A punch wheel must click into six places and stay there while the user works. Design the spring that does it, mounted outside the steel cheek beside the wheel.

Datum: the M3 screw hole tapped in the cheek, x along the cheek's outer face. The wheel's face lies 1.7 mm below that surface. It has 90° V notches, 3 mm deep, which cross x at 38 mm and move along x as the wheel turns. A window in the cheek, 10 mm along x and 4.6 mm wide, is centred at x = 36.2. The wheel's axis is at (38, 12), with a rim of 9 mm radius outside the cheek.

Another lever swings close by. When shut, its edge runs through (-3, 7.5) and (-25, -18), so stay in front of that line.

The wheel must sit without play, turn either way under a finger, and keep its click for years. 200,000 a year.

One strip can be mount, spring and pawl together. I stamp it from 0.8 mm C45 in a progressive die while it is soft, then harden and temper it. Lifting the nose out of a notch bends the 34 mm blade by about 4 mm in all. On a strip of even width that is 3 × 0.8 × 4 / (2 × 34²) = 0.4 % strain, and soft C45 would stay bent.

The blade is made flat. Once screwed down, its tongue holds it up by 3°, which gives a preload of about 9 N by estimate. It tapers from a broad foot to a 4 mm tongue, which spreads the bending and leaves 0.3 mm on each side in the window.

The tongue is bent down and back up into a V nose with a 2 mm outer radius. Its sides slope at 48°, steeper than the notch, so only the round touches, on both flanks. A close 3.05 mm hole on the screw locates the leaf, and the window stops it from swinging.

The part in CadQuery (millimetres):

```python
"""Index leaf, drawn as fitted. Its blade is made flat; the bow that the notch gives it is drawn as one 3° bend at the root."""

from math import cos, radians, sin, sqrt, tan
import cadquery as cq

SHEET = 1.5
WIDTH, SIDE_PLAY = 12, 0.2
REACH = 51  # where the blade's outline ends, beyond the toe
NOTCH_DEPTH = 3
LEAF_T = 0.8
LEAF_REACH = 38
LEAF_ROOT = 4
LEAF_BEND_R = 1.2
LEAF_RISE = 3
TONGUE_W = 4
LEAF_HOLE = 3.05
NOSE_R, NOSE_SLOPE, NOSE_TOE = LEAF_BEND_R + LEAF_T, 48, 3.8
NOSE = cq.Vector(LEAF_REACH, NOSE_R * (sqrt(2) - 1 / cos(radians(NOSE_SLOPE))) - SHEET - SIDE_PLAY - NOTCH_DEPTH)
RISE, FALL = tan(radians(LEAF_RISE)), tan(radians(NOSE_SLOPE))
KNEE_X = (NOSE.y + LEAF_REACH * FALL + LEAF_ROOT * RISE) / (RISE + FALL)
KNEE = cq.Vector(KNEE_X, (KNEE_X - LEAF_ROOT) * RISE)
LEAF_BLADE = [(28.5, TONGUE_W / 2, 3), (21.5, 5.5, 3), (-3, 5.5, 2), (-9, -7.5, 2), (18, -TONGUE_W / 2, 50)]


def toward(radius, angle):
    return cq.Vector(radius * cos(radians(angle)), radius * sin(radians(angle)))


def mitre(corner, before, after):
    """The upper side's corner, between runs at two angles."""
    return corner + toward(LEAF_T / cos(radians((after - before) / 2)), 90 + (before + after) / 2)


def rounded(plane, corners):
    """An outline from corners (x, y, radius), the first of them sharp."""
    outline = cq.Workplane(plane).moveTo(*corners[0][:2])
    for before, (x, y, radius), after in zip(corners, corners[1:], corners[2:] + corners[:1]):
        if not radius:
            outline = outline.lineTo(x, y)
            continue
        corner = cq.Vector(x, y)
        back = (cq.Vector(*before[:2]) - corner).normalized()
        ahead = (cq.Vector(*after[:2]) - corner).normalized()
        half = back.getAngle(ahead) / 2
        start = corner + back * (radius / tan(half))
        middle = corner + (back + ahead).normalized() * (radius / sin(half) - radius)
        end = corner + ahead * (radius / tan(half))
        outline = outline.lineTo(start.x, start.y).threePointArc((middle.x, middle.y), (end.x, end.y))
    return outline.close()


ROOT = cq.Vector(LEAF_ROOT, 0)
TOE = NOSE + toward(NOSE_TOE, NOSE_SLOPE)

# the bent strip, lower side out to the toe and upper side back
strip = [
    (cq.Vector(-10, 0), 0),
    (ROOT, NOSE_R),
    (KNEE, LEAF_BEND_R),
    (NOSE, NOSE_R),
    (TOE, 0),
    (TOE + toward(LEAF_T, 90 + NOSE_SLOPE), 0),
    (mitre(NOSE, -NOSE_SLOPE, NOSE_SLOPE), NOSE_R - LEAF_T),
    (mitre(KNEE, LEAF_RISE, -NOSE_SLOPE), LEAF_BEND_R + LEAF_T),
    (mitre(ROOT, 0, LEAF_RISE), NOSE_R - LEAF_T),
    (cq.Vector(-10, LEAF_T), 0),
]
leaf = rounded("XZ", [(p.x, p.y, radius) for p, radius in strip]).extrude(WIDTH, both=True)

blade = rounded("XY", [(REACH, TONGUE_W / 2, 0), *LEAF_BLADE, (REACH, -TONGUE_W / 2, 0)]).extrude(WIDTH, both=True)
hole = cq.Workplane("XY").circle(LEAF_HOLE / 2).extrude(WIDTH, both=True)

result = leaf.intersect(blade).cut(hole)
```
